Job: the lower fork of a small tilting joint. It swings with its own coil, and a second joint hangs from its flat face. Every tenth of a gram costs drive torque.

From the centre of that flat face, with z toward the pivot and y along the pivot axis (z 10):
- A like-sized 15 mm square face meets it, held by a magnet of 2 (x) x 3 x 1 mm flush in each. Dowels of 1 mm at y ±3, one fixed here and one received, each up to 2.1 mm deep.
- Coil 6 (x) x 6.9 x 3.2 mm, corner radius 1.1, centred at z 5.1, with a 1 mm iron bar 0.75 mm proud of both ends. It may reach 81 °C.
- Two pins, 0.87 mm thick, with outer ends at y ±7.5, carry a centre frame 10 mm square and 2.5 thick, which holds a 5 mm cube magnet centred on the pivot axis. The frame must stop at 16° each way.

A knock can put 9 N on the pair of pins. Ten a year.

Low mass and a warm coil point to a hollow ABS print. ABS stands the 81 °C that would soften PLA, and printing lets me close a cavity inside the web.

The plate is only 1.1 mm thick. From it a 4.5 mm web rises into two legs, 2.2 mm thick and 10.6 mm apart. Under each leg the web has a hollow of 2.7 x 2.15 x 5.2 mm, with 0.9 mm side walls, 0.4 mm below it and 0.3 mm above.

The coil rests on a floor at z 3.5 and against a lip at one end, so its distance from the cube magnet needs no setting. The seat is 0.2 mm wider than the coil, for glue.

A ledge in each leg reaches 0.5 mm under the centre frame and stops it at 16°. Its 45° underside prints unsupported. The pin and dowel holes are drilled in one jig, since their positions decide how the axes line up.

CAD program (CadQuery, mm):

```python
"""Moving frame: the lower fork of the upper module, which is the brief's tilting joint. The second joint is the lower module."""

import math
import cadquery as cq

PLATE = 15
PLATE_T, PLATE_EDGE = 1.1, 0.2  # thickness, and the round of its inner edge
PLATE_CORNER = 0.5
SEAM = 0.2  # chamfer round the outer face; two of them make the seam between the modules
PIVOT = 10  # from the plate's outer face to the pivot axis
WEB_T = 4.5
WEB_CORNER = 0.3
FORK_W = 10.6  # clear between the legs
LEG_PAST = 1.5  # a leg's end beyond the pivot axis
SHOULDER = 0.8  # from the coil's middle to the root of the legs
WALL, SKIN, ROOF = 0.9, 0.4, 0.3  # round the web's hollows: two beads at the sides, three layers under and over
LEAD_IN = 0.3  # chamfer at the mouths of forks, seats and windows
PUSH_FIT = 0.2  # over both sides of a glued part in a printed seat
RING_T = 2.5
CUBE = 5
STOP_ANGLE = 16
STOP_W, STOP_REACH, STOP_T = 3.4, 0.8, 0.6
STOP_Z = PIVOT - RING_T / 2 / math.cos(math.radians(STOP_ANGLE)) - STOP_W / 2 * math.tan(math.radians(STOP_ANGLE))
PIN_SEAT = 0.9
PIN_MOUTH = 1.2
END_MAGNET = (2, 3, 1)
MAGNET_BED = 0.1  # of glue on the pocket's floor
DOWEL_Y = 3  # each side of the end magnet
DOWEL_HOLE, DOWEL_DEPTH, DOWEL_MOUTH = 1.05, 2.1, 1.5
COIL_W, COIL_H, COIL_L = 6.9, 3.2, 6
COIL_BUILD = 1.05  # depth of the winding
COIL_BEND = 0.05  # of the innermost turn
UPPER_GAP = 0.8  # the upper module lifts the arm, and needs the torque of a narrow gap
UPPER_COIL_Z = PIVOT - CUBE / 2 - UPPER_GAP - COIL_H / 2  # from the plate's outer face
SEAT_W = COIL_W + PUSH_FIT
LIP_W, LIP_H = 2, 0.7  # behind the web, the coil's far end stops on a lip
DOWEL_HOLES = [(0, -DOWEL_Y), (0, DOWEL_Y)]


def outer_frame(coil_z, magnet, dowels, plate_t=PLATE_T, plate_edge=PLATE_EDGE):
    """A plate on z = 0 with a web across it that rises into two legs; the pivot axis runs along y."""
    floor, shoulder = coil_z - COIL_H / 2, coil_z + SHOULDER
    pocket_w, pocket_l, pocket_depth = magnet[0] + PUSH_FIT, magnet[1] + PUSH_FIT, magnet[2] + MAGNET_BED
    on_floor = (True, True, False)

    plate = (
        cq.Workplane("XY")
        .box(PLATE, PLATE, plate_t, centered=on_floor)
        .edges("|Z").fillet(PLATE_CORNER)
        .faces(">Z").edges().fillet(plate_edge)
        .faces("<Z").edges().chamfer(SEAM)
    )

    # the fork, and under it the coil's seat
    fork = cq.Workplane("XY", origin=(0, 0, shoulder)).box(PLATE, FORK_W, PIVOT, centered=on_floor)
    seat = (
        cq.Workplane("XY", origin=(0, 0, floor))
        .box(PLATE, SEAT_W, PIVOT, centered=on_floor)
        .edges("|X").edges("<Z").fillet(COIL_BUILD + COIL_BEND)
    )
    top = PIVOT + LEG_PAST
    leg_tips = cq.selectors.BoxSelector((-1, -FORK_W / 2 - 0.1, top - 0.1), (1, FORK_W / 2 + 0.1, top + 0.1))
    seat_mouth = cq.selectors.BoxSelector((-1, -SEAT_W / 2 - 0.1, shoulder - 0.1), (1, SEAT_W / 2 + 0.1, shoulder + 0.1))
    web = (
        cq.Workplane("XY", origin=(0, 0, plate_t / 2))
        .box(WEB_T, PLATE, top - plate_t / 2, centered=on_floor)
        .edges("|Z").fillet(WEB_CORNER)
        .cut(fork)
        .cut(seat)
        .edges("|X").edges(leg_tips).chamfer(LEAD_IN)
        .edges("|X").edges(seat_mouth).chamfer(LEAD_IN)
    )

    # the stops, on 45 degree corbels
    leg, tip = FORK_W / 2, FORK_W / 2 - STOP_REACH
    stop = (
        cq.Workplane("YZ")
        .polyline([(leg, STOP_Z), (tip, STOP_Z), (tip, STOP_Z - STOP_T), (leg, STOP_Z - STOP_T - STOP_REACH)])
        .close()
        .extrude(STOP_W / 2, both=True)
    )

    # the lip for the coil's end, on its pedestal
    back = -COIL_L / 2 - WALL
    lip = (
        cq.Workplane("XZ")
        .polyline([
            (back, plate_t),
            (-WEB_T / 2, plate_t),
            (-WEB_T / 2, floor),
            (back + WALL, floor),
            (back + WALL, floor + LIP_H),
            (back, floor + LIP_H),
        ])
        .close()
        .extrude(LIP_W / 2, both=True)
    )

    frame = plate.union(web).union(stop).union(stop.mirror("XZ")).union(lip)

    # the end magnet's pocket
    pocket = cq.Workplane("XY").box(pocket_w, pocket_l, pocket_depth, centered=on_floor)
    pocket_mouth = cq.selectors.BoxSelector((-pocket_w, -pocket_l, -0.1), (pocket_w, pocket_l, 0.1))
    frame = frame.cut(pocket).faces("<Z").edges(pocket_mouth).chamfer(LEAD_IN)

    frame = (
        frame.faces("<Z").workplane(origin=(0, 0, 0))
        .pushPoints(dowels)
        .cskHole(DOWEL_HOLE, DOWEL_MOUTH, 90, depth=DOWEL_DEPTH)
    )
    for plane, side in (("XZ", -1), ("ZX", 1)):
        frame = (
            frame.copyWorkplane(cq.Workplane(plane, origin=(0, side * PLATE / 2, PIVOT)))
            .pushPoints([(0, 0)])
            .cskHole(PIN_SEAT, PIN_MOUTH, 90, depth=PLATE / 2)
        )
    return frame


coil_z = UPPER_COIL_Z
magnet = END_MAGNET
dowels = DOWEL_HOLES

hollow_w = (PLATE - SEAT_W) / 2 - 2 * WALL
hollow_y = PLATE / 2 - WALL - hollow_w / 2
hollows = (
    cq.Workplane("XY", origin=(0, 0, SKIN))
    .pushPoints([(0, -hollow_y), (0, hollow_y)])
    .box(WEB_T - 2 * WALL, hollow_w, coil_z + SHOULDER - SKIN - ROOF, centered=(True, True, False))
)

result = outer_frame(coil_z, magnet, dowels).cut(hollows)
```
